A small robot car has four gearmotors standing on its lower deck. Each is held by a pair of these brackets, one against each side face. 80,000 are needed a year.

Heights are from the deck's underside.
- The deck is 3 mm clear acrylic. Close against the gearbox's inner face it has a slot of 12.3 x 3.3 mm. Its edge lies 2 mm beyond the outer face, and has an open notch there, also 12.3 mm long.
- The gearbox is 18.8 mm thick and stands on the deck. Two 3.2 mm holes run through it at heights of 5.75 and 23.25 mm, one above the other over the middle of the slot.
- The wheel's axis is 20.5 mm along from those holes. The wheel pushes up with 3 N and can put 0.095 N m on the gearbox.
- Beside the holes, the turning wheel is 6.5 mm from the gearbox's outer face, and screw heads need 2.4 mm of that.
- Nothing may hang more than 6 mm below the deck, or rise above 33 mm.

The bracket has to hold the gearbox down on the deck and fit a 3.3 mm slot, so I cut it flat from the deck's own 3 mm acrylic by laser. No bend and no tool are needed.

It is a T. A 12 mm wide stem passes up through the slot or the notch with 0.3 mm of play, and a 16 mm head stays below. The head's shoulders bear under the deck, so tightening the gearbox between its two brackets locks it in place without any screw into the deck. The head is 4.5 mm deep, inside the 6 mm allowed.

The two holes are 3.4 mm, a little loose for M3, because they must line up with the gearbox while the shoulders touch the deck. The stem ends at 28 mm, which leaves 3 mm of sheet above the upper hole.

The worst moment is 3 x 20.5 + 95 = 157 N mm. If one bracket took it all, the stem at the lower hole would see 157 / 70 = 2.2 MPa, which is little for acrylic. The outer corners are rounded to 1.5 mm.

The model, in CadQuery:

```python
"""Motor bracket. The shoulders of its head lie on y = 0 and bear under the deck."""

import cadquery as cq

M3_LOOSE_HOLE = 3.4
CASE_W = 23
MOUNT_PITCH = 17.5
SHEET = 3
BRACKET_W = 12
BRACKET_H = 28
BRACKET_HEAD_W = 16
BRACKET_HEAD_H = 4.5

head = cq.Workplane("XY", origin=(0, -BRACKET_HEAD_H, 0)).box(
    BRACKET_HEAD_W, BRACKET_HEAD_H, SHEET, centered=(True, False, False)
)

bracket = (
    cq.Workplane("XY")
    .box(BRACKET_W, BRACKET_H, SHEET, centered=(True, False, False))
    .union(head)
    .edges("|Z")
    .edges("<Y or >Y")
    .fillet(1.5)
    .faces(">Z")
    .workplane(origin=(0, SHEET + CASE_W / 2, 0))
    .rarray(1, MOUNT_PITCH, 1, 2)
    .hole(M3_LOOSE_HOLE)
)

result = bracket
```
